- Closes the inner end of a crank spindle in a toy's gearbox: it holds a clutch spring compressed and carries that end of the spindle in the case.
- Datum: the spindle's end face; plus points outward, away from the clutch.
- Spindle: its last 1.8 mm is a hexagon, 4.8 across flats, with a 1.8 pilot hole 7.6 deep in the end.
- Spring: 9.4 outside, 7 inside, 30 N outward; its end must rest at -1.5. It may rub round when the clutch slips.
- Case: ABS, with a blind bore of 7.2 from +0.3 to +7.7.
- Radial load: up to 25 N, turning slowly through 86°, greased.
- Made 100,000 times a year.

One acetal moulding does all three jobs, since acetal slides well in the plastic case.

A 10 mm flange, 1.5 mm thick, takes the whole end of the spring. Behind it a 7 mm journal runs 5.2 mm deep in the case's bore. The pressure is 25 / (7 x 5.2) = 0.7 MPa, which is low.

A 2.3 x 8 tapping screw holds the seat against the 30 N. It passes a 1.4 mm floor and bites 6.6 mm into the spindle. When the clutch slips, the spring drags on the flange and could undo the screw, so a hexagonal socket of 4.9 mm keys the seat to the spindle.

The screw's head disappears in a 4.7 mm well inside the journal. The well also keeps the journal's wall thin enough to mould without sinks.

CAD program (build123d, mm):

```python
"""Spring seat. Keyed and screwed on the spindle's end; it is the inner journal too.
The spindle's end face, the brief's datum, lies at z = -14.5 here, and the brief's plus is -z."""

from math import acos, copysign, cos, radians, sin, sqrt, tan
from build123d import *

DRAFT = 0.8
CLEAR = 2.6
SPINDLE_END = -14.5
SPINDLE_HEX = 4.8
CLUTCH_SPRING = (-13, 7.3)
ADD = Mode.ADD
CUT = Mode.SUBTRACT


def polar(r, angle, about=(0, 0)):
    return (about[0] + r * cos(radians(angle)), about[1] + r * sin(radians(angle)))


def winding(points):
    return copysign(1, sum(a[0] * b[1] - b[0] * a[1] for a, b in zip(points, points[1:] + points[:1])))


def sketch(points, r=0):
    """A face on XY through corners (x, y) or (x, y, radius)."""
    corners = []
    for a, p, b in zip(points[-1:] + points, points, points[1:] + points[:1]):
        at, radius = Vector(*p[:2]), p[2] if len(p) > 2 else r
        u, v = (Vector(*a[:2]) - at).normalized(), (Vector(*b[:2]) - at).normalized()
        half = acos(max(-1, u.dot(v))) / 2
        reach = radius / tan(half)
        corners.append([at + u * reach, at + (u + v).normalized() * (radius / sin(half) - radius), at + v * reach] if radius and half < 1.5 else [at])
    edges = []
    for corner, following in zip(corners, corners[1:] + corners[:1]):
        edges += [Edge.make_three_point_arc(*corner)] if len(corner) > 1 else []
        edges.append(Edge.make_line(corner[-1], following[0]))
    return Face(Wire(edges))


def prism(points, z0, z1, on=Plane.XY, r=0, taper=DRAFT):
    """The sketch drawn from height z0 to z1, narrowing by the taper."""
    face, way = on.offset(z0) * sketch(points if winding(points) * (z1 - z0) > 0 else points[::-1], r), on.z_dir * (z1 - z0)
    return Solid.extrude_taper(face, way, taper) if taper else Solid.extrude(face, way)


def post(at, d, z0, z1, on=Plane.XY, taper=DRAFT):
    """A round of diameter d at height z0, narrowing by the taper toward z1."""
    base, h = Plane(on.from_local_coords((*at, z0)), z_dir=on.z_dir * (z1 - z0)), abs(z1 - z0)
    return Solid.make_cone(d / 2, d / 2 - h * tan(radians(taper)), h, base) if taper else Solid.make_cylinder(d / 2, h, base)


def twins(*shapes):
    return [*shapes, *(s.mirror(Plane.YZ) for s in shapes)]


def pad(points, z0, z1, on=Plane.XY, r=0, taper=DRAFT, mode=ADD, twin=False):
    """Extrudes a sketch into the piece at hand; twin: on the left side too."""
    solid = prism(points, z0, z1, on, r, taper)
    add(twins(solid) if twin else solid, mode=mode)


def pocket(points, z0, z1, on=Plane.XY, r=0, taper=DRAFT, twin=False):
    pad(points, z0, z1, on, r, taper, CUT, twin)


def holes(spots, d, mouth, end, on=Plane.XY, taper=0, twin=False):
    solids = [post(at, d, mouth, end, on, taper) for at in spots]
    add(twins(*solids) if twin else solids, mode=CUT)


def hexagon(flats):
    return [polar(flats / sqrt(3), 60 * k) for k in range(6)]


SEAT_FLOOR = SPINDLE_END - 1.4

z = CLUTCH_SPRING[0]
with BuildPart() as seat:
    add([post((0, 0), 10, SPINDLE_END, z, taper=0), post((0, 0), 7, SPINDLE_END, SPINDLE_END - 5.5, taper=0.6)])
    pocket(hexagon(SPINDLE_HEX + 0.1), z, SPINDLE_END, taper=0)
    holes([(0, 0)], 4.7, SEAT_FLOOR, -21, taper=-0.6)
    holes([(0, 0)], CLEAR, z, -21)

result = seat.part
```
